Ten a year of a link that turns with the roll motor of a camera gimbal and holds the tilt motor beside the camera. Datum: where the two axes cross, x aft, y starboard.

- Roll motor's turning face: at x 53 mm, square to x, with a 13.8 mm spigot that reaches 6 mm forward. Three M3 threads lie on a 32 mm circle, the first 25° above +y.
- Tilt motor's back: at y −46 mm, square to y, with three M3 threads on a 32 mm circle, the first toward +x. The link must hold in its 18 mm bearing. Leads leave 14.5 mm from the axis, 60° round from the first thread toward −z. The encoder's 15.5 mm magnet turns on the motor's shaft, up to 5 mm behind this back; its board is screwed on behind the link, at 6 mm.
- A 4 mm stop pin stands at x 24 mm, parallel to the tilt axis.
- Tilt motor, cradle and camera weigh 0.37 kg, centred near the datum. In its swing the camera reaches x 36 mm; leads from the spigot's bore run between it and the link.
- Another link's floor lies 81 mm below; clear it through ±38° of roll.

The two motor faces stand square to each other and close together, so the link is a short L. It is cut by laser from 6 mm 5052-H32 and bent once, with a 16 mm inside radius, which leaves both faces flat where the motors seat. Drilling and reaming follow in a jig, so the holes are in place whatever the bend does. The axes' angle is not: each motor stands square to its face, so a bend 1° out sets the axes 1° out of square and moves the tilt axis 0.8 mm at the datum. Hold the bend to 90° ± 0.5°.

The strip is 30 mm wide with a 42 mm disc at each end. On the roll side, a 14 mm hole centres on the spigot and the screws are countersunk to clear the leads; the camera stays 11 mm away. On the tilt side, a 16.5 mm hole leaves a rim over the bearing's outer ring, and 0.5 mm round the encoder's magnet.

The camera's weight twists the strip: 3.6 N × 53 mm = 191 N·mm, below 1 MPa. The thickness therefore serves stiffness and gives the stop pin 6 mm of grip. It also keeps the encoder's board 1 mm off its magnet, so the link can't be made thinner.

The model, in OpenSCAD:

```openscad
// Roll arm.

$fn = 96;
eps = 0.01;

MOTOR_D = 42;
MOTOR_L = 25;
MOTOR_PCD = 32;
MOTOR_WIRE_R = 14.5;
MOTOR_WIRE_ANGLE = 60;
BELL_HUB = 14;
BEARING = [12, 18, 4];
MOUNT_T = 6;
LINK_W = 30;
OUTPUT_T = MOUNT_T;
PILOT_BORE = BELL_HUB;
ARM_BEND = 16;
STOP_R = 24;
STOP_PIN = [4, 30];
// about a joint's axis: where its pin stands, how its bell is clocked
TILT_STOP_ANGLE = 0;
ROLL_CLOCK = -25;
// the motors' mounting faces from where the axes meet
ROLL_X = 78;
TILT_Y = 46;
SCREW_D = 3;
SCREW_CLEAR = 3.4;
COUNTERSINK = 6.72;  // for ISO 10642 M3

ARM_CORNER = [ROLL_X - MOTOR_L - OUTPUT_T, -TILT_Y];

function polar(radius, angle) = radius * [cos(angle), sin(angle)];

function arc(middle, radius, from, to, steps = $fn / 4) =
    [for (k = [0:steps]) middle + polar(radius, from + (to - from) * k / steps)];

module on_roll_output() {
    translate([ROLL_X - MOTOR_L - OUTPUT_T, 0, 0])
        rotate([-90, 0, 90])
            rotate(ROLL_CLOCK)
                children();
}

module on_tilt_mount() {
    translate([0, -TILT_Y, 0])
        rotate([-90, 0, 0])
            children();
}

module motor_screws() {
    for (k = [0:2])
        rotate(120 * k)
            translate([MOTOR_PCD / 2, 0, 0])
                children();
}

module boss(d, depth) {
    translate([0, 0, -depth])
        cylinder(h = depth, d = d);
}

module hole(d, depth) {
    translate([0, 0, -depth - eps])
        cylinder(h = depth + 2 * eps, d = d);
}

module lead_in(d, size) {
    translate([0, 0, -size])
        cylinder(h = size + eps, r1 = d / 2, r2 = d / 2 + size + eps);
}

module countersink(depth) {
    hole(SCREW_CLEAR, depth);
    lead_in(SCREW_D, (COUNTERSINK - SCREW_D) / 2);
}

// The holes behind a motor's base; the middle one's rim shuts the bearings in.
module mount_holes(stop_angle) {
    hole(BEARING[1] - 1.5, MOUNT_T);
    motor_screws() hole(SCREW_CLEAR, MOUNT_T);
    translate(polar(MOTOR_WIRE_R, MOTOR_WIRE_ANGLE)) hole(SCREW_CLEAR, MOUNT_T);
    translate(polar(STOP_R, stop_angle)) hole(STOP_PIN[0], MOUNT_T);
}

// The holes in the disc on a motor's bell, centred by the shaft.
module output_holes() {
    hole(PILOT_BORE, OUTPUT_T);
    motor_screws() countersink(OUTPUT_T);
}

// A strap whose inner face runs from (0, v) to (u, v) and on to (u, 0), with a bend in that corner; u > 0 > v.
module bent_strap(u, v, radius) {
    middle = [u - radius, v + radius];
    linear_extrude(height = LINK_W, center = true)
        polygon(concat(
            [[0, v]],
            arc(middle, radius, -90, 0),
            [[u, 0], [u + MOUNT_T, 0]],
            arc(middle, radius + MOUNT_T, 0, -90),
            [[0, v - MOUNT_T]]
        ));
}

difference() {
    union() {
        bent_strap(ARM_CORNER[0], ARM_CORNER[1], ARM_BEND);
        on_roll_output() boss(MOTOR_D, OUTPUT_T);
        on_tilt_mount() boss(MOTOR_D, MOUNT_T);
    }
    on_roll_output() output_holes();
    on_tilt_mount() mount_holes(TILT_STOP_ANGLE);
}
```
